The shaft of a 750 W brushless motor drives a planetary gear at one end and carries a brake and an encoder magnet at the other. Positions run from the motor's mounting face, positive into the motor.

- Planets: three, 36 teeth, module 0.8, on a 21.6 mm radius, from −16.9 to −6.9 mm.
- Shaft seal for Ø17: 2.5 to 9.5 mm.
- Bearings 6203 (17 × 40 × 12): from 12 and from 69 mm.
- Magnet rotor: bore Ø22, from 25 to 51 mm.
- Brake hub: bore Ø15 with a 5 mm keyway, from 86 to 106 mm; it must not creep.
- Magnet carrier: a Ø6 stem, 6 mm long, in the end at 116 mm.
- Torque: 4.8 N m peak, 3.2 N m braking, at 3,000 rpm.
- The seal and front bearing go on from the gear end.

A centre distance of 21.6 mm gives the sun 18 teeth, with a root of only 12.4 mm. A bore and key would leave it almost no wall, so the teeth are hobbed into the shaft itself. That makes the shaft 16MnCr5: turned, hobbed, case-hardened and ground on its seats.

The sun's tip is Ø16, so the bearing slides over it on to the Ø17 seat. The seal's lip is only about Ø16 when free, and bare teeth would cut it: it goes on over a thin greased sleeve, Ø17 outside, that covers the teeth and is then drawn off. Behind the teeth, a Ø12 neck below their roots lets a hob of up to Ø35 run out; one of Ø50 would cut 2 mm into the seal's seat. Peak torque gives 14 MPa in the neck.

The rotor is pressed on from the gear end with 0.03 mm of grip, up to a Ø26 collar. Each bearing meets a Ø22 shoulder. At the back, a Ø15 seat has a keyway for the brake hub and a circlip groove at 106 mm that keeps the hub from creeping. The end is bored Ø6.1 for the magnet carrier.

The model, in build123d:

```python
"""Rotor shaft."""

from math import acos, cos, hypot, pi, radians, sin, tan
from build123d import *

PRESS = 0.03
SEAT = 0.01
REAMED = 0.02
BEARINGS = {"6203": (17, 40, 12), "3205": (25, 52, 20.6), "6905": (25, 42, 9), "32008": (40, 68, 19)}
PLANET_MODULE = 0.8
SUN_TEETH = 18
PLANET_PLAY = 0.06
PINION_SHANK = 15
SMALL_KEY = 5
SMALL_KEY_DEPTH = 3
FRONT_BEARING_Z = 12
STACK = 26
STACK_Z = 25
ROTOR_BORE = 22
ROTOR_COLLAR_D = 26
ROTOR_COLLAR = 6
REAR_BEARING_Z = 69
BRAKE_Z = 85
BRAKE_SEAT = 15
BRAKE_HUB = 20
BRAKE_KEY_L, BRAKE_KEY_Z = 16, 96
SUN_FROM, SUN_TO, SUN_NECK, SUN_NECK_TO, SHAFT_END = -17.5, -6.5, 12, 2, 116
TAIL_D = 12
TAIL_FROM = 110
MAGNET_D = 6
HOLDER_STEM = 6
HUB_CLIP, HUB_CLIP_Z = (14.3, 1, 1.1), BRAKE_Z + 1 + BRAKE_HUB  # DIN 471 15: groove, clip, groove's width


def tip_d(module, teeth):
    return module * (teeth + 2)


def eased(outline):
    """A closed outline of (x, y) or (x, y, c) as (x, y, r): c > 0 is a chamfer, c < 0 a radius; r is the arc that leads to the point, + to the left."""
    out = []
    for before, (x, y, *c), after in zip(outline[-1:] + outline[:-1], outline, outline[1:] + outline[:1]):
        if not c:
            out.append((x, y, 0))
            continue
        here = Vector(x, y)
        a, b = (Vector(*before[:2]) - here).normalized(), (Vector(*after[:2]) - here).normalized()
        leg = c[0] if c[0] > 0 else -c[0] / tan(acos(a.dot(b)) / 2)
        arc = 0 if c[0] > 0 else c[0] if a.cross(b).Z > 0 else -c[0]
        out += [(x + a.X * leg, y + a.Y * leg, 0), (x + b.X * leg, y + b.Y * leg, arc)]
    return out


def profile(outline, plane=Plane.XY):
    """The sketch of such an outline."""
    points = eased(outline)
    with BuildSketch(plane) as sketch:
        with BuildLine():
            for (*a, _), (*b, r) in zip(points[-1:] + points[:-1], points):
                if r:
                    RadiusArc(tuple(a), tuple(b), -r)
                elif hypot(a[0] - b[0], a[1] - b[1]) > 1e-6:
                    Line(tuple(a), tuple(b))
        make_face()
    return sketch.sketch


def radial(outline):
    return [(d / 2, *rest) for d, *rest in outline]


def turned(outline):
    """Half section of a round piece, from (diameter, z, c): along the underside, up the outside, down the bore."""
    return profile(radial(outline), Plane.XZ)


def gear_points(module, teeth, play, addendum=1, dedendum=1.25, steps=2):
    """For each tooth, its two involute flanks (20 degrees) from the root to the tip and back."""
    pitch, angle = module * teeth / 2, radians(20)
    base, tip, root = pitch * cos(angle), pitch + addendum * module, pitch - dedendum * module
    start = max(base, root)
    radii = [start + (tip - start) * k / steps for k in range(steps + 1)]
    half = [(pi * module / 2 - play) / (2 * pitch) + tan(angle) - angle - tan(acos(base / r)) + acos(base / r) for r in radii]
    flank = [(root, half[0])] * (root < base) + list(zip(radii, half))
    return [[(r * cos(2 * pi * k / teeth + way * h), r * sin(2 * pi * k / teeth + way * h)) for r, h in flank[::-way]] for k in range(teeth) for way in (-1, 1)]


def toothed(module, teeth, play, z=0, **depths):
    """Outline of a spur gear, with a tooth on +x."""
    flanks, edges = [[(x, y, z) for x, y in flank] for flank in gear_points(module, teeth, play, **depths)], []
    for k, flank in enumerate(flanks):
        edges += [Edge.make_three_point_arc(*(flank[:3] if k % 2 else flank[-3:])), Edge.make_line(flank[-1], flanks[(k + 1) % len(flanks)][0])]
        if len(flank) > 3:
            edges.append(Edge.make_line(*(flank[2:] if k % 2 else flank[:2])))
    return Face(Wire(edges))


def tooth_gaps(module, teeth, play, z):
    """What the hob takes from a blank."""
    return Face(Wire.make_circle(tip_d(module, teeth) / 2 + module, Plane.XY.offset(z)), [toothed(module, teeth, play, z).outer_wire()])


class Bore(BasePartObject):
    """A round cut, down from each location; sink is the diameter of a 90 degree countersink."""

    def __init__(self, d, depth, sink=0):
        cut = Solid.make_cylinder(d / 2, depth, Plane.XY.offset(-depth))
        if sink:
            cut = cut.fuse(Solid.make_cone(d / 2, sink / 2, (sink - d) / 2, Plane.XY.offset((d - sink) / 2)))
        super().__init__(cut, mode=Mode.SUBTRACT)


def key_seat(floor, z, length, width):
    """Outline of a shaft's round-ended keyway, on +x, at its floor."""
    with BuildSketch(Plane((floor, 0, z), x_dir=(0, 0, 1), z_dir=(1, 0, 0))) as sketch:
        SlotOverall(length, width)
    return sketch.sketch


SMALL_KEY_FLOOR = PINION_SHANK / 2 - SMALL_KEY_DEPTH
SUN_TIP, ROTOR_JOURNAL = tip_d(PLANET_MODULE, SUN_TEETH), BEARINGS["6203"][0] + SEAT
FRONT_SHOULDER, COLLAR_Z = FRONT_BEARING_Z + BEARINGS["6203"][2], STACK_Z + STACK
ROTOR_SHAFT = [(0, SUN_FROM), (SUN_TIP, SUN_FROM), (SUN_TIP, SUN_TO), (SUN_NECK, SUN_TO), (SUN_NECK, SUN_NECK_TO), (ROTOR_JOURNAL, SUN_NECK_TO, (ROTOR_JOURNAL - SUN_TIP) / 2), (ROTOR_JOURNAL, FRONT_SHOULDER),
               (ROTOR_BORE + PRESS, FRONT_SHOULDER, 0.5), (ROTOR_BORE + PRESS, COLLAR_Z), (ROTOR_COLLAR_D, COLLAR_Z), (ROTOR_COLLAR_D, COLLAR_Z + ROTOR_COLLAR, 0.5), (ROTOR_BORE, COLLAR_Z + ROTOR_COLLAR, -1),
               (ROTOR_BORE, REAR_BEARING_Z), (ROTOR_JOURNAL, REAR_BEARING_Z), (ROTOR_JOURNAL, BRAKE_Z + 1, 0.5), (BRAKE_SEAT - REAMED, BRAKE_Z + 1), (BRAKE_SEAT - REAMED, HUB_CLIP_Z),
               (HUB_CLIP[0], HUB_CLIP_Z), (HUB_CLIP[0], HUB_CLIP_Z + HUB_CLIP[2]), (BRAKE_SEAT - REAMED, HUB_CLIP_Z + HUB_CLIP[2]), (BRAKE_SEAT - REAMED, TAIL_FROM, 0.5),
               (TAIL_D, TAIL_FROM, -0.8), (TAIL_D, SHAFT_END, 0.5), (0, SHAFT_END)]
MAGNET_SEAT = MAGNET_D + 0.1

with BuildPart() as shaft:
    revolve(turned(ROTOR_SHAFT), Axis.Z)
    extrude(tooth_gaps(PLANET_MODULE, SUN_TEETH, PLANET_PLAY, SUN_FROM), SUN_TO - SUN_FROM, dir=(0, 0, 1), mode=Mode.SUBTRACT)
    extrude(key_seat(SMALL_KEY_FLOOR, BRAKE_KEY_Z, BRAKE_KEY_L, SMALL_KEY), SMALL_KEY, mode=Mode.SUBTRACT)
    with Locations((0, 0, SHAFT_END)):
        Bore(MAGNET_SEAT, HOLDER_STEM + 0.5)

result = shaft.part
```
